Datum: mouth centre, Z outward, Y toward the flat, mm.
- Body of a car charger's socket-outlet, 32 A, outdoors; 100,000 a year.
- Plug, IEC 62196-2 Type 2: well 51.8, flat at Y 18.9, depth 35.5. Tubes 13.8 (pilots 9.3) end at Z -8. Pins 6 (pilots 3): earth (0, 0), live (±16, 0), (±8, -13.9), pilots (±8, 11.2).
- Sleeves enter from behind, shoulders at Z -38: earth 26.5 long, live 24, both 9 thick; pilots 21.5 by 5.5.
- Case wall at Z -39, behind a 1.5 gasket: screws 2.9 at (±29, -18), (±29, 23); 4.1 square holes, 2.2 deep, at (±29, 2.5).
- Lock bolt 4 × 2.5, rear face Z -25.5, slides along Y through the flat. Its 12 wide head stops at Y 23.9. Pull 300 N.
- Lock shaft 3, sealed by a 3 × 1 O-ring, at (-18, 31.5). Its lever, 5 wide, Z -22.7 to -20.2, stops 9° above X.
- Cover hole 56.

The standard fixes the front; heat, tracking and the lock's pull decide the rest. Glass-filled, flame-retardant PA6 stays stiff beside warm contacts. The mould pulls along the contacts, with 0.6° draft shared about the standard's sizes. The well's wall runs from 2.3 mm at the floor to 1.5 mm at the rim.

Each sleeve has a bore from behind with 0.2 mm of end play. A web in front holds it when the plug is withdrawn, and the opening for a 6 mm pin is only 6.6 mm, so no finger reaches metal.

Four 6 mm pads stand 1 mm behind the flange. They stop the gasket at 1 mm, a squeeze of a third. Two 4 mm dowels take the sideways load off the screws.

The bolt runs in a 4.3 × 2.8 mm guide, formed by one slide. The guide's top stops its head, and a small rib stops the lever. Roots in the well have 0.8 mm fillets.

The part in CadQuery (millimetres):

```python
"""Socket."""

import cadquery as cq
from math import radians, sin, sqrt, tan

WALL = 2.5
SEAM = 0.3
RIB_DRAFT = 0.6
RIB_FILLET = 0.8
FINE_FILLET = 0.5
BOSS = 6
PILOT = 2.4
SHELL = 2.2
WELL_BORE, WELL_FLAT, WELL_DEPTH, WELL_WALL, TUBE_TOP = 51.8, 18.9, 35.5, 1.8, 8
POWER_CONTACTS = [(-16, 0), (16, 0), (8, -13.9), (-8, -13.9)]  # N, L1, L2, L3, looking into the socket-outlet; PE is in the middle
SIGNAL_CONTACTS = [(-8, 11.2), (8, 11.2)]  # CP, PP
SLEEVE_L, STAGGER = 24, 2.5  # earth makes first and breaks last; the pilots make last and break first
POWER_SLEEVE = dict(tube=13.8, pin=6, length=SLEEVE_L, body=9, fingers=8, bore=5.8, tail=6, seal=5, barrel=5.4, crimp=3.6, crimp_l=8, slit=1)
EARTH_SLEEVE = dict(POWER_SLEEVE, length=SLEEVE_L + STAGGER)
SIGNAL_SLEEVE = dict(tube=9.3, pin=3, length=SLEEVE_L - STAGGER, body=5.5, fingers=5, bore=2.8, tail=3.7, seal=3, barrel=2, crimp=0.8, crimp_l=4, slit=1.5)
FLANGE, FLANGE_R = [(14, -30), (35.5, -23), (35.5, 31), (26, 40)], 4
SOCKET_SCREWS, DOWELS, DOWEL_D = [(x, y) for x in (-29, 29) for y in (-18, 23)], [(-29, 2.5), (29, 2.5)], 4
PAD_SQUEEZED = 1
FLANGE_BACK = -WELL_DEPTH - WALL
SEAT = FLANGE_BACK - PAD_SQUEEZED
LEVER_L = 18
LEVER_SWING = 9
LEVER_Z = -22.7
MOTOR_Y = 31.5
SHAFT_D = 3
SHAFT_GLAND_H = 1.7
BOLT_T = 2.5
BOLT_W = 4
BOLT_HEAD = (12, 9.5)
BOLT_Z = -25.5
MOTOR = (-LEVER_L, MOTOR_Y)
BOLT_STROKE = 2 * LEVER_L * sin(radians(LEVER_SWING))
BOLT_Y = MOTOR_Y + BOLT_STROKE / 2
GUIDE_TOP = BOLT_Y - BOLT_STROKE - BOLT_HEAD[1] / 2


def slope(angle):
    return tan(radians(angle))


def both_sides(half):
    return [*half, *((-x, y) for x, y in reversed(half))]


def post(d, z0, z1, draft=RIB_DRAFT):
    """A round boss or cored hole, d across at z0, that narrows toward z1."""
    h = abs(z1 - z0)
    cone = cq.Solid.makeCone(d / 2, d / 2 - h * slope(draft), h, cq.Vector(0, 0, z0), cq.Vector(0, 0, z1 - z0))
    return cq.Workplane(obj=cone)


def rib(w, h, z0, z1, draft=RIB_DRAFT):
    """A rib or cored slot, w by h at z0, that narrows toward z1."""
    return cq.Workplane(origin=(0, 0, z0)).rect(w, h).extrude(z1 - z0, taper=draft)


def at(places, part):
    """Copies of a part at the given points."""
    shape = part.val()
    return cq.Workplane().pushPoints(places).eachpoint(lambda place: shape.moved(place))


def type2(grow, z):
    """The outline of the IEC 62196-2 well."""
    r, y = WELL_BORE / 2 + grow, WELL_FLAT + grow
    x = sqrt(r**2 - y**2)
    return cq.Workplane(origin=(0, 0, z)).moveTo(x, y).threePointArc((0, -r), (-x, y)).close()


CONTACTS = (([(0, 0)], EARTH_SLEEVE), (POWER_CONTACTS, POWER_SLEEVE), (SIGNAL_CONTACTS, SIGNAL_SLEEVE))


def guide_slots():
    """The lock bolt's way into the well, and a pocket that cores its guide out."""
    upward = (True, False, True)
    way = cq.Workplane(origin=(0, WELL_FLAT - 0.5, BOLT_Z + BOLT_T / 2)).box(BOLT_W + SEAM, 40, BOLT_T + SEAM, centered=upward)
    pocket = cq.Workplane(origin=(0, GUIDE_TOP - 2.8, BOLT_Z - 6)).box(BOLT_W + SEAM, 40, 7, centered=upward)
    return way.union(pocket)


socket = (
    cq.Workplane(origin=(0, 0, FLANGE_BACK))
    .polyline(both_sides(FLANGE))
    .close()
    .extrude(WALL)
    .edges("|Z")
    .fillet(FLANGE_R)
)
socket = socket.union(type2(WELL_WALL + 0.35, -WELL_DEPTH).extrude(WELL_DEPTH, taper=RIB_DRAFT))
# guide of the lock bolt
socket = socket.union(rib(BOLT_W + 4, 4.9, -WELL_DEPTH, BOLT_Z + BOLT_T + 2.5).translate((0, GUIDE_TOP - 2.3, 0)))

well_floor = type2(0.25 - WELL_DEPTH * slope(RIB_DRAFT), -WELL_DEPTH).val()
well_mouth = type2(0.25, 0).val()
socket = socket.cut(cq.Workplane(obj=cq.Solid.makeLoft([well_floor, well_mouth])))

for places, sleeve in CONTACTS:
    bore = post(sleeve["body"] + 0.6, FLANGE_BACK, FLANGE_BACK + sleeve["length"] + 0.2)
    bore = bore.faces(">Z").edges().fillet(FINE_FILLET)
    socket = (
        socket.union(at(places, post(sleeve["tube"] + 0.3, -WELL_DEPTH, -TUBE_TOP)))
        .cut(at(places, bore))
        .cut(cq.Workplane().pushPoints(places).circle(sleeve["pin"] / 2 + 0.3).extrude(-20))
    )

socket = (
    socket.union(at(SOCKET_SCREWS, post(BOSS + 0.5, -WELL_DEPTH, FLANGE_BACK + 10.5)))
    .union(at(SOCKET_SCREWS, post(BOSS, FLANGE_BACK, SEAT)))  # stops the gasket's squeeze
    .cut(at(SOCKET_SCREWS, post(PILOT, SEAT, FLANGE_BACK + 9)))
    .union(at(DOWELS, post(DOWEL_D, FLANGE_BACK, SEAT - SHELL + 0.2)))
)

# stop of the open lever
lever_stop = (
    rib(5.5, 3.2, -WELL_DEPTH, LEVER_Z + 1.5)
    .translate((7.5, 4, 0))
    .rotate((0, 0, 0), (0, 0, 1), LEVER_SWING)
    .translate((*MOTOR, 0))
)
socket = socket.union(lever_stop)

# the feet of all walls and ribs on the flange, without the flange's own rim
feet = cq.selectors.BoxSelector((-30, -20, -WELL_DEPTH - 0.1), (30, 39, 0.1 - WELL_DEPTH))
socket = socket.edges(feet).fillet(RIB_FILLET)  # the plug's face stops 2 above these

socket = (
    socket.cut(guide_slots())
    .cut(cq.Workplane().pushPoints([MOTOR]).circle(SHAFT_D / 2 + 0.1).extrude(-50))
    .cut(at([MOTOR], post(SHAFT_D + 1.6, FLANGE_BACK, FLANGE_BACK + SHAFT_GLAND_H)))
)

result = socket
```
